- This end cover carries a servo motor's front bearing and forms its mounting face.
- Datum: mounting face and shaft axis; distances run rearward.
- In front: a NEMA 17 machine or gearhead with a 22 mm pilot recess, more than 2 deep (3 in the gearhead). Its four M3 screws on a 31 square reach 4.3 in.
- Behind, at 14.7: a housing with a 38.0 bore. Four M3 screws on the same square arrive from the rear and end at 8.5.
- The housing's outside is 42 wide, from 21 below to 37.4 above the axis, with R5 corners. Its open electronics channel, above 20.6, must be closed.
- Bearing: 5 x 16 x 5, from 0.5 to 5.5. It fixes the shaft lengthwise in both directions.
- The stator's front end must stop at 16.2. Its windings, 34.2 across, reach forward to 12.2.
- The motor weighs 0.55 kg, hangs from this face and reacts 0.43 N m.
- Yearly need: 600.

What matters most is that pilot and bearing share an axis, since the shaft has to run true to the machine. The piece is milled from aluminium 6061-T6, with the pilot and the 16 mm seat cut in one set-up.

The bearing sits against a lip of 13.5 bore. A circlip groove, 16.8 across and 1.1 wide, holds it from the front. The groove lies partly within the pilot's height, where 2.6 of wall remains around it.

Behind the lip, a 36 mm room clears the windings by 0.9 a side. The 37.98 spigot stands 1.5 into the housing, and its end sets the stator's depth at 16.2.

Each M3 hole is tapped right through, so one thread takes both screws, whose ends stay 4.2 apart. The front 10.3 is a square with turned corners. Only the last 4.4 rises to full height to close the channel, with a shallow relief in its back.

The model, in build123d:

```python
"""Front bell."""

from build123d import *

WIDTH, HEIGHT, CORNER_R = 42, 58.4, 5
AXIS_Z = WIDTH / 2
MIDDLE = HEIGHT / 2 - AXIS_Z                    # middle of the tall section, above the shaft
BOLT_SQUARE, PILOT_D, PILOT_H = 31, 22, 2       # NEMA 17 face
SLIP, CLOSE = 0.02, 0.01                        # taken off the diameter of the rear spigot, and off that of the pilot
LEAD = 0.3                                      # lead-in chamfer
M3 = 3
BELL_L, BELL_SQUARE_L, BELL_CORNER_D = 14.7, 10.3, 54
BELL_SPIGOT_H, BELL_ROOM_D, BELL_FLOOR = 1.5, 36, 7
BELL_RELIEF, BELL_RELIEF_AT, BELL_RELIEF_DEPTH = (34, 11, 3.2), 28.5, 2.4
BORE_D = 38
MOTOR_BEARING = (5, 8.5, 16, 5)                 # 625: bore, inner ring, outside, width
BEARING_LIP_D = 13.5
MOTOR_CLIP = (16.8, 1.1, 1, 13.4)               # DIN 472 16: groove diameter and width, ring thickness and bore
X_FRONT_BEARING = 0.5
UP = (Align.CENTER, Align.CENTER, Align.MIN)


def square(side, rise=0):
    return [(a * side / 2, rise + b * side / 2) for a, b in ((1, 1), (-1, 1), (-1, -1), (1, -1))]


BOLTS = square(BOLT_SQUARE)


def turned(points):
    """The half section of a round piece, from (diameter, z) corners."""
    with BuildSketch(Plane.XZ) as half:
        with BuildLine():
            Polyline(*[(d / 2, z) for d, z in points], close=True)
        make_face()
    return half.sketch


def tall_outline(inset=0, radius=CORNER_R):
    with BuildSketch() as outline:
        with Locations((0, MIDDLE)):
            RectangleRounded(WIDTH - 2 * inset, HEIGHT - 2 * inset, radius)
    return outline.sketch


def square_outline(corner_d):
    """The NEMA 17 square with its corners turned off."""
    with BuildSketch() as outline:
        Rectangle(WIDTH, WIDTH)
        Circle(corner_d / 2, mode=Mode.INTERSECT)
    return outline.sketch


def bell_plate_outline():
    with BuildSketch() as outline:
        add(tall_outline())
        Rectangle(WIDTH, WIDTH, align=(Align.CENTER, Align.MAX), mode=Mode.SUBTRACT)
        add(square_outline(BELL_CORNER_D))
    return outline.sketch


seat_d, seat_end, spigot_d, end = MOTOR_BEARING[2], X_FRONT_BEARING + MOTOR_BEARING[3], BORE_D - SLIP, BELL_L + BELL_SPIGOT_H
groove_d, groove_w = MOTOR_CLIP[:2]
pilot_d = PILOT_D - CLOSE
with BuildPart() as bell:
    extrude(square_outline(BELL_CORNER_D), BELL_SQUARE_L)
    with BuildSketch(Plane.XY.offset(BELL_SQUARE_L)):
        add(bell_plate_outline())
    extrude(amount=BELL_L - BELL_SQUARE_L)
    revolve(turned([(0, 0), (pilot_d, 0), (pilot_d, LEAD - PILOT_H), (pilot_d - 2 * LEAD, -PILOT_H), (0, -PILOT_H)]), Axis.Z)
    revolve(turned([(0, BELL_L), (spigot_d, BELL_L), (spigot_d, end - LEAD), (spigot_d - 2 * LEAD, end), (0, end)]), Axis.Z)
    # bearing seat with its circlip groove, and the room for the end turns
    revolve(turned([(0, -PILOT_H), (seat_d + 2 * LEAD, -PILOT_H), (seat_d, LEAD - PILOT_H), (seat_d, X_FRONT_BEARING - groove_w), (groove_d, X_FRONT_BEARING - groove_w),
                    (groove_d, X_FRONT_BEARING), (seat_d, X_FRONT_BEARING), (seat_d, seat_end), (BEARING_LIP_D, seat_end), (BEARING_LIP_D, BELL_FLOOR),
                    (BELL_ROOM_D, BELL_FLOOR), (BELL_ROOM_D, end), (0, end)]), Axis.Z, mode=Mode.SUBTRACT)
    with BuildSketch(Plane.XY.offset(BELL_L)):
        with Locations((0, BELL_RELIEF_AT)):
            RectangleRounded(*BELL_RELIEF)
    extrude(amount=-BELL_RELIEF_DEPTH, mode=Mode.SUBTRACT)
    with Locations(*BOLTS):     # M3 through: gearhead screws from the front, tie screws from behind
        Cylinder(M3 / 2, BELL_L, align=UP, mode=Mode.SUBTRACT)

result = bell.part
```
